Each of the three small direct-drive motors in a camera gimbal needs a shaft that lets the camera's wires through, a bundle about 1.5 mm thick that twists as the motor turns. Heights count from the motor's mounting face. Two 5 x 9 x 3 mm bearings lie from -0.7 to 2.3 mm and from 3.7 to 6.7 mm. The rotor has a 5 mm hole from 7.1 to 9.5 mm and must be held firmly against 0.03 N m. A ring magnet, 5 mm inside and 1.5 mm thick, is bonded on below the lower bearing, and sensors beside it read the angle, so nothing may disturb its field. At 20,000 gimbals, 60,000 are used each year.

The bearings fix the outside at 5 mm, so the wires get what a sound wall leaves. With 0.8 mm of wall the bore is 3.4 mm, more than twice the bundle, which leaves it room to twist. Both ends are flared to 4.2 mm, because a sharp rim would chafe the insulation.

I turn the spindle from stainless 303. It cuts cleanly and is practically non-magnetic, so it leaves the ring magnet's field alone. The length is 11.7 mm, from the magnet's lower face to the top of the rotor.

A collar, 5.9 mm across and 0.4 mm thick, fills the space between upper bearing and rotor. It rests on the bearing's inner ring and stops the rotor at the right height. Above it the spindle is 5.03 mm across and is pressed into the rotor's hole. Below it stays at 5 mm, so the bearings and the magnet can be pushed on. Tumbling takes off burrs that could cut a wire.

CAD program (CadQuery, mm):

```python
"""Drive spindle. Hollow, and flared at both ends for the wires."""

import cadquery as cq

PRESS = 0.03
DRIVE_H = 9.5
DRIVE_ROOF = 7.1
BASE_PILOT = (10.5, 0.7)
DRIVE_BEARING = (5, 9, 3)  # MR95
DRIVE_TUBE_TOP = 6.7
SPINDLE_BORE, SPINDLE_FLARE, ENCODER = 3.4, 0.4, (6.8, 1.5)


def turned(profile):
    """A solid of revolution about z from corners (radius, z)."""
    return cq.Workplane("XZ").polyline(profile).close().revolve(360, (0, 0), (0, 1))


r, bore, end, flare = DRIVE_BEARING[0] / 2, SPINDLE_BORE / 2, -BASE_PILOT[1] - ENCODER[1], SPINDLE_FLARE
spindle = turned([(bore + flare, end), (r - 0.2, end), (r, end + 0.2), (r, DRIVE_TUBE_TOP), (r + 0.45, DRIVE_TUBE_TOP), (r + 0.45, DRIVE_ROOF), (r + PRESS / 2, DRIVE_ROOF),
                  (r + PRESS / 2, DRIVE_H - 0.2), (r - 0.2, DRIVE_H), (bore + flare, DRIVE_H), (bore, DRIVE_H - 2 * flare), (bore, end + 2 * flare)])

result = spindle
```
